Between two long drawers in a wooden chest lies a rail that shows at the front. It spans 1,030 mm between oak sides, 20 mm thick, and must stop them bowing outward. There is 22 mm between the two drawer openings. The upper drawer slides on the rail; with a child on that drawer when open, each drawer side presses down with 600 N within 15 mm of the case side.

Behind, the rail takes 6.3 mm tenons, 15 long, of the drawer runners and the edge of a 6 mm dustboard, all at mid-thickness. The drawer below has a lock at its centre. Its bolt, 18 × 4 mm, stands 14 mm behind the rail's face and rises 8 mm from the drawer's top, which is 3 mm below the rail. The case is open at the back while the rail is fitted. 120 are needed a year.

Oak suits a rail that shows and wears: 22 mm thick to fill the space, and 80 deep. It slides in from behind on a dovetail at each end, 8 mm long, flat below and undercut at 14° above, so that the side cannot bow away. A tenon would leave that to the glue.

The front 20 mm has no dovetail, only a square shoulder, which hides the slot's end. The tongue is 12 mm thick at its root. Leaving out the part that the rear groove cuts, 45 mm of it carries the drawer: 600 / (45 × 12) = 1.1 MPa in shear, which is low for oak.

One groove along the back edge, 6.5 high and 15 deep, takes both tenons and dustboard, so the router needs a single setting. Under the middle is a mortise, 28 × 6 mm and 8 deep; the bolt enters it by 5 mm.

CAD program (CadQuery, mm):

```python
"""Front rail."""

from math import radians, tan
import cadquery as cq

WIDTH = 1070
SIDE_T = 20
RAIL_T = 22
RAIL_W = 80
GROOVE_W = 6.5
ROUTER_R = 6
POCKET_R = 3
SET_BACK = 14
RAIL_GROOVE = 15
SLIDE_H = 8
SLIDE_ANGLE = 14
FRONT_ROOT = 12
THROW = 8
BOLT_Y = 14
MORTISE_L = 28
INNER_W = WIDTH - 2 * SIDE_T
RAIL_L = INNER_W + 2 * SLIDE_H
SLIDE_SLOPE = tan(radians(SLIDE_ANGLE))


def block(xs, ys, zs, r=0):
    """A board, groove or pocket between two limits along each axis; r rounds its upright corners."""
    body = (
        cq.Workplane("XY", origin=(sum(xs) / 2, sum(ys) / 2, min(zs)))
        .rect(abs(xs[1] - xs[0]), abs(ys[1] - ys[0]))
        .extrude(abs(zs[1] - zs[0]))
    )
    return body.edges("|Z").fillet(r) if r else body


def about(middle, size):
    return middle - size / 2, middle + size / 2


def dovetailed_rail(width, root):
    """A rail with a barefaced sliding dovetail at each end, flush with its underside."""
    x = INNER_W / 2
    end = [(x + SLIDE_H, 0), (x + SLIDE_H, root + SLIDE_H * SLIDE_SLOPE), (x, root), (x, RAIL_T)]
    other_end = [(-px, pz) for px, pz in reversed(end)]
    return cq.Workplane("XZ").polyline(end + other_end).close().extrude(-width)


def panel_groove(length, edge, depth):
    """Along x, in the edge at y = edge of a rail or runner."""
    return block(about(0, length), about(edge, 2 * depth), about(RAIL_T / 2, GROOVE_W))


def mortise():
    """The recess above z = 0 that a lock's bolt enters."""
    return cq.Workplane("XY").center(0, BOLT_Y).slot2D(MORTISE_L, 2 * POCKET_R).extrude(THROW)


result = dovetailed_rail(RAIL_W, FRONT_ROOT)
for x in about(0, INNER_W + 2 * RAIL_T):
    result = result.cut(block(about(x, 2 * RAIL_T), about(0, 2 * (SET_BACK + ROUTER_R)), (0, RAIL_T), ROUTER_R))
result = result.cut(panel_groove(RAIL_L, RAIL_W, RAIL_GROOVE)).cut(mortise())
```
